In a folding pull-up bar, a strut props each arm from below. This piece under the arm holds the strut's cross pin.

Datum: the pin's axis when seated.
- Pin: 16 mm round, level, bare for 27 mm to each side of the strut's middle.
- Arm: flat underside 40 mm wide, 30 mm above. Its pivot is 220 mm toward the wall and 70 mm up.
- Strut: 20 mm wide and 40 mm high, rising 21.5 degrees away from the wall and ending 18 mm beyond the pin. Its pivot is 272 mm toward the wall and 107 mm down. Its tip slides along the arm's underside into place.
- Thrust along the strut: 3.0 kN, margin included.
- Pushing the arm up must not free the pin. Lifting the arm and raising the strut by hand together must.
- A rubber buffer's 6 mm stem enters the arm 21.5 mm beyond the pin.
- Depth below the arm: 60 mm at most.
- 40,000 a year.

The thrust itself can do the holding if the pin sits in a notch that is closed away from the wall and open toward it. The piece is a U of 3 mm S235, its web welded under the arm and a notched cheek on each side of the strut. Pin pressure is 3,000 / (2 × 3 × 16) = 31 MPa.

The notch's end has a radius of 8.5 mm, 0.5 mm over the pin's. The upper lip flares at 22 degrees to lead the pin in. The lower lip falls at 40 degrees to an upright hook. When only the arm is pushed up, the pin runs down the lip and meets the hook; a strut raised by hand carries it over. The hook's back slopes, so a pin that arrives a little low rides over it.

The web is cut back over a width of 22 mm, so the strut's tip meets no edge. Its 6 mm hole locates the pressing and later takes the buffer's stem. A progressive die makes all of it; powder coat follows welding.

The part in FreeCAD (millimetres):

```python
"""Catch. Welded under the arm along both bends.

The origin is on the arm's underside, over the notch's centre, which lies 0.5 mm nearer the wall than the seated pin; x points to the wall, z down.
The arm's and the strut's places (ARM_Z, STRUT_Y, STRUT_Z, on_strut) count from the wall and the lower edge of its plates, z up.
"""

import FreeCAD as App
import Part
from FreeCAD import Vector
from math import cos, radians, sin, tan

ARM_W = 40
ARM_H = 80
ARM_Z = 210
STRUT_Y = -33
STRUT_Z, STRUT_ANGLE = 33, 21.5
PIN_AT = 292
PIN_D = 16
SHEET_T, SIDE_PLAY = 3, 0.5
BEND_R = 3  # the least for this strip
PILOT_D = 6  # locates the pressing in the die and in the welding fixture, and takes the buffer's stem
CATCH_FRONT, CATCH_REAR, CATCH_DEEP = -30, 12, 45  # from the notch's centre and the arm's underside
NOTCH_FLARE, NOTCH_NOSE = 22, 6
NOTCH_PLAY = 0.5  # round the pin
HOOK_SLOPE, HOOK_AT, HOOK_TOP, HOOK_R = 40, 16.5, 4.5, 2  # behind and below the notch's centre
HOOK_RAMP, HOOK_POINT = 30, 26  # the hook's back, from upright, leads a low pin over it
HOOK_KNEE, HOOK_HEEL, HOOK_DEEP = -8, 5, 56  # the cheek's lower edge
RELIEF_W, RELIEF_END = 22, -8  # the web is cut back, so the strut's tip slides in along the arm and meets no edge
ARM_BUFFER_AT = -22
BEND_END = SHEET_T + BEND_R
ARM_GAP = ARM_W + 2 * SIDE_PLAY
ARM_UNDER = ARM_Z - ARM_H / 2


def on_strut(distance):
    """y and z of the strut's axis, so far from its pivot."""
    return STRUT_Y - distance * cos(radians(STRUT_ANGLE)), STRUT_Z + distance * sin(radians(STRUT_ANGLE))


NOTCH_Y, NOTCH_Z = on_strut(PIN_AT - NOTCH_PLAY)  # the pin bears on the notch's end, in line with the strut


def catch_cheek():
    """Corners (x, z, radius) of a cheek whose notch opens toward the wall: a flared upper lip, and a lower one that ends in a hook."""
    radius, middle = PIN_D / 2 + NOTCH_PLAY, ARM_UNDER - NOTCH_Z
    flare, slope, ramp = radians(NOTCH_FLARE), radians(HOOK_SLOPE), radians(HOOK_RAMP)

    def lip(angle, x):
        return (radius + x * sin(angle)) / cos(angle)

    apex = -(lip(flare, 0) + lip(slope, 0)) / (tan(flare) + tan(slope))
    barb = middle + HOOK_TOP + HOOK_R - HOOK_R / tan(ramp / 2)
    return [(CATCH_REAR, 0, 0), (CATCH_REAR, middle - lip(flare, CATCH_REAR), NOTCH_NOSE), (apex, middle + lip(slope, apex), radius),
            (HOOK_AT, middle + lip(slope, HOOK_AT), radius), (HOOK_AT, barb, HOOK_R),
            (HOOK_POINT, barb + (HOOK_POINT - HOOK_AT) / tan(ramp), SHEET_T / 2), (HOOK_HEEL, HOOK_DEEP, radius),
            (HOOK_KNEE, CATCH_DEEP, radius), (CATCH_FRONT, CATCH_DEEP, HOOK_R), (CATCH_FRONT, 0, 0)]


def rounded_profile(corners):
    """A closed profile on XZ through corners (x, z, radius); the first corner is sharp."""
    points = [Vector(x, 0, z) for x, z, _ in corners]
    edges = []
    last = points[0]
    for i in range(1, len(corners)):
        point, radius = points[i], corners[i][2]
        if not radius:
            edges.append(Part.LineSegment(last, point).toShape())
            last = point
            continue
        back = (points[i - 1] - point).normalize()
        ahead = (points[(i + 1) % len(points)] - point).normalize()
        half = back.getAngle(ahead) / 2
        start = point + back * (radius / tan(half))
        middle = point + (back + ahead).normalize() * (radius / sin(half) - radius)
        end = point + ahead * (radius / tan(half))
        edges.append(Part.LineSegment(last, start).toShape())
        edges.append(Part.Arc(start, middle, end).toShape())
        last = end
    edges.append(Part.LineSegment(last, points[0]).toShape())
    return Part.Face(Part.Wire(edges))


def round_edges(box, direction, radius):
    """The box with its edges along direction rounded."""
    edges = [e for e in box.Edges if abs(e.tangentAt(e.FirstParameter).dot(direction)) > 0.99]
    return box.makeFillet(radius, edges)


def u_bracket(gap, cheek, pilot=0):
    """A U with its web on z = 0 and its cheeks to both sides of y."""
    size = 3 * max(z for _, z, _ in cheek)
    along = Vector(1, 0, 0)
    inside = Part.makeBox(3 * size, gap, size - 2 * SHEET_T, Vector(-1.5 * size, -gap / 2, SHEET_T))
    outside = Part.makeBox(2 * size, gap + 2 * SHEET_T, size, Vector(-size, -gap / 2 - SHEET_T, 0))
    channel = round_edges(outside, along, BEND_END).cut(round_edges(inside, along, BEND_R))
    profile = rounded_profile(cheek)
    profile.translate(Vector(0, -gap, 0))
    bracket = profile.extrude(Vector(0, 2 * gap, 0)).common(channel)
    return bracket.cut(Part.makeCylinder(PILOT_D / 2, size, Vector(pilot, 0, 0)))


relief = round_edges(
    Part.makeBox(2 * (CATCH_REAR - RELIEF_END), RELIEF_W, SHEET_T, Vector(RELIEF_END, -RELIEF_W / 2, 0)),
    Vector(0, 0, 1),
    SHEET_T,
)
catch = u_bracket(ARM_GAP, catch_cheek(), pilot=ARM_BUFFER_AT).cut(relief).removeSplitter()

result = catch
Part.show(result)
```
